The root of a robot hand's thumb moves through an opening in the palm and needs a flexible cover over its mechanism and leads. Heights are from the thumb's bend axis; distances are from the swing axis, which runs along the hand.

- Palm: soft pad about 16 mm in front of the swing axis. Its opening, 36 mm wide and 41 mm high, is centred at the bend axis's height, 6 mm outboard.
- Thumb: section about 18 × 19 mm, rising at 33° when straight, centred 54 mm out and 11 mm up. A groove 0.6 mm deep, 1.3 mm wide at its floor and 1.9 mm at its mouth, runs round it.
- Motion: swing from 51° outboard to 9° inboard of the palm's normal; bend 30° about an axis 31.4 mm out, where the thumb's root is 19.6 mm wide.
- Inside, a drive barrel 14.4 mm across swings with the thumb, its centreline 9 mm below the bend axis and its outer end 26 mm out. Nothing may rub on it.
- The cover must come off the thumb for service.
- A million movements, dry indoor air; 2,000 a year.

The cover has to fold a million times without loading the thumb drives, so it is a thin chloroprene moulding. It is pressed between two mould halves round a core and stripped off that core.

Five round folds with 0.8 mm walls join the thumb to the palm. Inside, the corner at each root is cut off, so the wall bends there instead of creasing. The rings are far wider than the thumb, up to about 56 mm across, because the thumb's root swings through 60° inside them with the drive barrel and sweeps 48 mm at the bend axis. The closest clearance is estimated at 0.6 mm and needs checking on a moulding.

The cuff has a 1.2 mm wall at its mouth and is 0.2 mm undersize on the thumb all round. An inner bead sits in the thumb's groove, which holds the cuff yet lets it be pulled off. At the palm, a 0.9 mm flange turns inward toward the opening and gives a broad face for bonding to the pad.

CAD program (CadQuery, mm):

```python
"""Bellows, placed as in the hand: +Z runs toward the fingertips, -X out of the palm and +Y outboard.
The swing axis stands at x -8.2, y 12.5; the middle of the bend axis is at z 61.6."""

import math
import cadquery as cq

DRAFT = 1.0
THUMB_INNER = [(-6, -6.6, 9.0, 9.8, 3.2, 3.0), (2, -6.4, 9.2, 9.8, 3.2, 3.0), (14, -6.1, 10.2, 9.4, 2.4, 2.5), (26, -6.4, 11.9, 9.6, 2.3, 2.3), (39, -5.9, 13.1, 9.1, 2.45, 2.3), (50, -5.7, 13.0, 8.9, 2.5, 2.3)]
SWING_AT = (-8.2, 12.5, 61.6)
SWING_YAW = 20.5
BEND_OUT = 31.4
THUMB_ROLL = 14.0
THUMB_LEAN = 33.0
PALM = [
    (22, -22.2, 22.2, 0.0, 22.8, 0.0, -23.6, -23.6, -23.6, 2.0, 2.0),
    (25, -24.2, 24.2, 0.0, 24.2, 0.0, -24.2, -24.2, -24.2, 2.0, 2.0),
    (31, -27.0, 28.0, 0.6, 27.2, 0.0, -25.6, -24.8, -25.2, 2.2, 2.1),
    (40, -31.2, 33.2, 1.8, 30.5, 0.0, -26.4, -25.0, -25.5, 2.4, 2.2),
    (50, -34.6, 36.9, 3.0, 32.8, 0.0, -26.6, -24.8, -25.0, 2.6, 2.3),
    (58, -36.6, 38.9, 4.0, 33.6, 0.1, -25.7, -24.0, -24.5, 2.7, 2.5),
    (69, -38.8, 40.8, 5.3, 34.4, 0.5, -22.4, -21.6, -23.0, 2.8, 2.85),
    (80, -40.7, 42.2, 6.4, 34.9, 1.2, -16.7, -16.8, -21.5, 2.9, 3.05),
    (89, -42.0, 42.9, 7.4, 35.2, 2.4, -10.9, -10.2, -17.0, 3.0, 3.2),
    (96, -42.5, 43.3, 9.0, 35.3, 4.2, -5.7, -6.0, -14.0, 3.2, 3.4),
    (102, -42.6, 43.6, 9.7, 35.1, 7.4, -2.6, -3.4, -11.2, 3.4, 3.5),
    (109, -42.4, 43.8, 9.7, 33.9, 12.0, -0.8, -0.4, -2.6, 3.8, 3.6),
    (115, -42.4, 43.9, 9.7, 31.8, 12.0, 0.0, 1.2, 1.0, 4.0, 3.8),
    (126, -42.4, 43.9, 9.7, 28.0, 12.0, 0.2, 1.5, 1.5, 4.0, 3.9),
]
PALM_Z, BACK_CAMBER, INDEX_FULLNESS, BALLS_Y = (23.0, 123.0), (1.2, 3.5), 0.9, (-16.0, -2.0, 20.0)
RING_STEP = 10
BELLOWS_WALL, CUFF_WALL, CUFF_GRIP, CUFF_AT = 0.8, 1.0, 0.2, (23.4, 27.8)
BEAD_Z, BEAD_H, SKIRT_WALL, FOOT_T = (25.0, 26.3), 0.6, 3.4, 0.9  # a bead in the cuff lies in a groove round the thumb; the foot turns in to 0.9 short of the window and is bonded to the palm pad
FOLDS = [
    (-45.2, 22.4, 77.0, -60.8, 32.2, 55.6, 14.8, 16, 1.5),
    (-41.1, 21.8, 77.4, -54.6, 29.4, 51.3, 21.6, 16, 3.0),
    (-36.4, 21.0, 78.9, -48.3, 26.0, 47.0, 26.8, 16, 3.6),
    (-31.8, 21.4, 81.2, -41.8, 25.2, 42.5, 28.2, 16, 3.6),
    (-26.7, 20.8, 83.8, -34.7, 23.0, 38.5, 26.8, 17, 2.8),
    (-21.4, 19.0, 85.9, -27.6, 20.0, 35.4, 24.6, 20, 2.0),
    (-16.2, 18.0, 87.8, -21.0, 18.0, 33.6, 24.0, 20, 2.0),
]
FOLD_LAND, FOLD_FULLNESS, FOLD_SIDE = 0.44, (2.3, 2.2), 2.0  # a land's share of the pitch, the fullness below and above, and the grooves' depth at the sides
FOLD_DEPTHS = ((1.4, 3.4), (1.9, 3.8), (2.4, 4.0), (2.8, 4.0), (3.0, 3.6), (1.2, 1.8))  # at the top and at the bottom of each groove
FOLD_CROWN = ((-0.2, 1.0), (-0.12, 0.32), (0.0, 0.1), (0.2, 0.0), (0.8, 0.0), (1.0, 0.1), (1.12, 0.32), (1.2, 1.0))  # across the land, and share of the depth
FOLD_CORNERS = ((-0.2, 1.0), (-0.09, 0.08), (1.09, 0.08), (1.2, 1.0))  # the same without its rounds, which the inside follows
SKIRT = ((-12.0, 18.0, 89.6, -17.0, 13.5, 35.0, 23.0, 21, 2.2), (-6.0, 16.5, 86.0, -9.0, 13.0, 38.5, 18.0, 12, 0.0))
THUMB_WINDOW = ((4.4, 48.0), (11.0, 41.8), (26.0, 41.8), (34.8, 48.0), (36.4, 58.0), (35.6, 69.0), (29.5, 76.5), (21.0, 81.8), (7.5, 81.2), (3.6, 77.5), (0.9, 62.0))
THUMB_WINDOW_X = -6.5


def polar(radius, angle):
    return radius * math.cos(math.radians(angle)), radius * math.sin(math.radians(angle))


def along(rows, at, keys=None):
    """The row at that place, on curves that pass through the given rows and never overshoot them."""
    keys = keys or [row[0] for row in rows]
    rates = [[(v - u) / (t - s) for u, v in zip(a, b)] for a, b, s, t in zip(rows, rows[1:], keys, keys[1:])]
    slopes = [rates[0], *([2 * p * q / (p + q) if p * q > 0 else 0 for p, q in zip(a, b)] for a, b in zip(rates, rates[1:])), rates[-1]]
    k = max(min(sum(key <= at for key in keys) - 1, len(rows) - 2), 0)
    h = keys[k + 1] - keys[k]
    t = max(min((at - keys[k]) / h, 1), 0)
    return [(1 + 2 * t) * (1 - t) ** 2 * a + t * (1 - t) ** 2 * h * p + t * t * (3 - 2 * t) * b + t * t * (t - 1) * h * q for a, b, p, q in zip(rows[k], rows[k + 1], slopes[k], slopes[k + 1])]


def oval(angle, fullness):
    """A point of the unit superellipse: fullness 2 is a circle, 4 a square with round corners."""
    c, s = polar(1, angle)
    r = (abs(c) ** fullness + abs(s) ** fullness) ** (-1 / fullness)
    return r * c, r * s


def hoop(points):
    edge = cq.Edge.makeSpline(points, periodic=True, parameters=[float(i) for i in range(len(points) + 1)])
    return cq.Wire.assembleEdges([edge])


def drafted(face, direction, draft=DRAFT):
    """A face drawn out and narrowing by the draft."""
    return cq.Solid.extrudeLinear(face, cq.Vector(*direction), draft)


def point(place, x=0.0, y=0.0, z=0.0):
    return cq.Vector(*(place * cq.Location((x, y, z))).toTuple()[0])


def flexed(angle):
    """A turn toward the palm about a joint's axis."""
    return cq.Location((0, 0, 0), (0, 1, 0), -angle)


SWING_BASE = cq.Location(SWING_AT)
CARRIER = SWING_BASE * cq.Location((0, 0, 0), (0, 0, 1), -SWING_YAW)
BEND_ON_CARRIER = cq.Location((0, 0, 0), (1, 0, 0), THUMB_ROLL) * cq.Location(cq.Plane(origin=(-BEND_OUT, 0, 0), xDir=(0, 0, -1), normal=(-1, 0, 0)))
BEND = CARRIER * BEND_ON_CARRIER
THUMB = BEND * flexed(THUMB_LEAN)


def thumb_ring(z, grow):
    """A ring round the thumb's inner segment."""
    _, palm, back, half, *fullness = along(THUMB_INNER, z)
    ring = [oval(a, fullness[polar(1, a)[0] > 0]) for a in range(285, 645, 15)]
    return hoop([point(THUMB, (palm + back) / 2 + u * ((back - palm) / 2 + grow), v * (half + grow), z) for u, v in ring])


def palm_ring(z):
    """Points round the palm at that height: over a plain back from the little finger's side, then over the palm side."""
    _, y0, y1, mid, _, _, ball, hollow, thenar, palm_n, _ = along(PALM, z)
    points = [back_point(z, oval(a, back_fullness(z, a > 0))[1]) for a in range(-90, 91, RING_STEP)]
    for a in range(90 + RING_STEP, 270, RING_STEP):
        u, v = oval(a, palm_n)
        y = (y0 + y1) / 2 + v * (y1 - y0) / 2
        front = along([(BALLS_Y[0] - 30, ball), (BALLS_Y[0], ball), (BALLS_Y[1], hollow), (BALLS_Y[2], thenar), (BALLS_Y[2] + 30, thenar)], y)[1]
        points.append(cq.Vector(mid + (mid - front) * u, y, z))
    return points


def knuckle_share(z):
    return min(max((z - 30) / 45, 0), 1)


def back_fullness(z, thumb_side):
    return along(PALM, z)[-1] + INDEX_FULLNESS * knuckle_share(z) * thumb_side


def back_point(z, v):
    """On the back of the hand, at that share of its half width."""
    _, y0, y1, mid, back, *_ = along(PALM, z)
    fullness = back_fullness(z, v > 0)
    back -= BACK_CAMBER[v > 0] * v * v * knuckle_share(z)
    return cq.Vector(mid + (back - mid) * max(1 - abs(v) ** fullness, 0) ** (1 / fullness), (y0 + y1) / 2 + v * (y1 - y0) / 2, z)


def skin(ring_at, heights, depth):
    """A solid through rings at those heights, drawn in by the depth."""
    sections = []
    for z in heights:
        ring, under, over = ring_at(z), ring_at(z - 0.2), ring_at(z + 0.2)
        points = []
        for i, p in enumerate(ring):
            before, after = p - ring[i - 1], ring[(i + 1) % len(ring)] - p
            out = (before.normalized() + after.normalized()).cross(cq.Vector(0, 0, 1)).normalized()
            points.append(p - out * (depth * math.hypot(1, (over[i] - under[i]).dot(out) / 0.4)))
        sections.append(hoop(points[-2:] + points[:-2]))
    return cq.Solid.makeLoft(sections)


def palm_skin(depth=0.0, top=PALM_Z[1]):
    """The palm as one solid, or what lies that deep under its skin. Deeper skins run further past the ends."""
    low, high = PALM_Z[0] - depth / 4, top + depth / 4
    count = round((high - low) / 3.6)
    return skin(palm_ring, [low + (high - low) * k / count for k in range(count + 1)], depth)


def thumb_window(grow):
    corners = cq.Wire.makePolygon([cq.Vector(THUMB_WINDOW_X, y, z) for y, z in THUMB_WINDOW], close=True)
    outline = corners.fillet2D(3.0, corners.Vertices()).offset2D(grow)[0]
    return drafted(cq.Face.makeFromWires(outline), (-30, 0, 0), -2 * DRAFT)


def bellows_ring(row, upper=0.0, lower=0.0, sides=0.0):
    """Points round a ring of the bellows, drawn in by so much at its top, its bottom and its sides."""
    top, bottom, (half, turn, sweep) = cq.Vector(*row[:3]), cq.Vector(*row[3:6]), row[6:]
    up = (top - bottom).normalized()
    top, bottom, root = top - up * upper, bottom + up * lower, cq.Vector(up.z, 0, -up.x).normalized()
    side = (up.cross(root) * polar(1, turn)[0] + root * polar(1, turn)[1]) * (half - sides)
    ring = [oval(a, FOLD_FULLNESS[polar(1, a)[0] > 0]) for a in range(105, 465, 15)]
    return [(top + bottom) * 0.5 + (top - bottom) * (0.5 * u) + side * v + root * (sweep * v * v) for u, v in ring]


def fold_ring(k, across_land, share):
    """Fold 0 is the cuff's rim."""
    depths = (*FOLD_DEPTHS[k - (across_land < 0.5)], FOLD_SIDE)
    return bellows_ring(along(FOLDS, k + (across_land - 0.5) * FOLD_LAND, range(len(FOLDS))), *(depth * share for depth in depths))


def fold_rings(section):
    return [fold_ring(0, 1.0, 0.0), fold_ring(0, 1.2, 1.0), *(fold_ring(k, *spot) for k in range(1, len(FOLD_DEPTHS)) for spot in section)]


def under_wall(before, ring, after, wall, root):
    """The ring that lies a wall's thickness inside the mitre of two flanks. At a groove's root two rings cut the mitre off, so that the wall bends there."""
    rings = [[], []] if root else [[]]
    for i, p in enumerate(ring):
        run = ring[(i + 1) % len(ring)] - ring[i - 1]
        first, last = (run.cross(flank).normalized() for flank in (p - before[i], after[i] - p))
        normals = (first, (first + last).normalized(), last) if root else (first, last)
        for points, a, b in zip(rings, normals, normals[1:]):
            points.append(p + (a + b) * (wall / (1 + a.dot(b))))
    return rings


def bellows_outside():
    """Its rings from the cuff's mouth on: a cuff, five round folds and a skirt that runs into the palm."""
    return [thumb_ring(CUFF_AT[1], CUFF_WALL), *map(hoop, [*fold_rings(FOLD_CROWN), *map(bellows_ring, SKIRT)])]


def wall_rings(share=1.0):
    """From the cuff's rim on, that share of the wall's thickness under the outside"""
    outside = [*fold_rings(FOLD_CORNERS), bellows_ring(SKIRT[0])]
    roots = [True, *[depth == 1 for _, depth in FOLD_CORNERS] * (len(FOLD_DEPTHS) - 1)]
    folds = [ring for *rings, root in zip(outside, outside[1:], outside[2:], roots) for ring in under_wall(*rings, BELLOWS_WALL * share, root)]
    return [hoop(ring) for ring in (*folds, *(bellows_ring(row, *[SKIRT_WALL * share] * 3) for row in SKIRT))]


def cuff_rings():
    """The cuff's bore from its mouth inward, with the bead."""
    (low, high), grip, depth = BEAD_Z, -CUFF_GRIP, BEAD_H
    return [thumb_ring(z, grow) for z, grow in ((CUFF_AT[1], grip), (high + depth / 2, grip), (high, grip - depth), (low, grip - depth), (low - depth / 2, grip), (CUFF_AT[0], grip))]


def foot_layer():
    """Over the palm pad, up to a little short of its window"""
    return palm_skin(-FOOT_T, 106).cut(thumb_window(FOOT_T))


mouth, *bore_rings = cuff_rings()
foot = cq.Workplane(obj=cq.Solid.makeLoft([mouth, *wall_rings(0.5)[-5:]], True)).intersect(foot_layer())
bellows = (
    cq.Workplane(obj=cq.Solid.makeLoft([mouth, *bellows_outside(), *wall_rings()[::-1], *bore_rings[::-1], mouth], True))
    .union(foot)
    .cut(palm_skin())
)

result = bellows
```
